A drone's folding lift rotor holds its two blades between an upper hub and this lower plate, which keeps the blade bolts from being loaded on one side only. Measured from the rotor axis, the bolts' 5 mm shoulders stand 20 mm out on one line, ending 1.4 mm below the plate's upper face, and two M3 screws 9 mm out on the line across it; the screws pass up through the plate into the motor and clamp it to a flat boss of 14 x 26 mm, and each bolt has a lock nut 7 mm across flats underneath. Each blade pulls outward with about 1 kN at full speed, about half of it on this plate, and 240 plates are needed a year for outdoor use.

The main load lies in the plane of the plate, so a flat cut part is enough and there is nothing to machine but the bolt holes. I use 2 mm aluminium 6061-T6, cut by laser, tumbled and anodised.

Each bolt presses on its hole with 500 N / (5 x 1.4 mm) = 71 MPa; its shoulder ends 0.6 mm short of the underside, so that the lock nut can clamp. Across the middle, the two screw holes leave 21.2 mm of width: 500 / 42.4 mm² = 12 MPa. Both are far below yield.

The bolt holes are drilled and reamed to 5 mm after cutting. A laser edge is slightly tapered, and a bolt that bears on one edge would soon work loose. The M3 holes are 3.4 mm, so the bolts and not the screws line the plate up. The outline is 62 x 28 mm with round ends, which leaves 8.5 mm of metal outside each bolt and nothing sharp in the air.

The model, in FreeCAD:

```python
"""Hub plate."""

import math
import FreeCAD as App
import Part
from FreeCAD import Vector

PIVOT_R = 20
HUB_W = 26
PLATE_T = 2
HUB_SCREWS = 18
BOLT_D = 5


def ring(radius, angles):
    return [(radius * math.cos(math.radians(a)), radius * math.sin(math.radians(a))) for a in angles]


HUB_PIVOTS, HUB_HOLES = ring(PIVOT_R, (0, 180)), ring(HUB_SCREWS / 2, (90, 270))
HUB_L = 2 * PIVOT_R + HUB_W - 4


def hub_outline():
    r = (HUB_W + 2) / 2
    x = HUB_L / 2 - r
    outline = Part.Wire([
        Part.LineSegment(Vector(-x, -r, 0), Vector(x, -r, 0)).toShape(),
        Part.Arc(Vector(x, -r, 0), Vector(x + r, 0, 0), Vector(x, r, 0)).toShape(),
        Part.LineSegment(Vector(x, r, 0), Vector(-x, r, 0)).toShape(),
        Part.Arc(Vector(-x, r, 0), Vector(-x - r, 0, 0), Vector(-x, -r, 0)).toShape(),
    ])
    holes = [Part.Wire(Part.makeCircle(BOLT_D / 2, Vector(px, py, 0))) for px, py in HUB_PIVOTS]
    holes += [Part.Wire(Part.makeCircle(1.7, Vector(px, py, 0))) for px, py in HUB_HOLES]
    return Part.makeFace([outline] + holes, "Part::FaceMakerBullseye")


sketch = hub_outline()
thickness = PLATE_T

sketch.translate(Vector(0, 0, -thickness / 2))
result = sketch.extrude(Vector(0, 0, thickness))
Part.show(result)
```
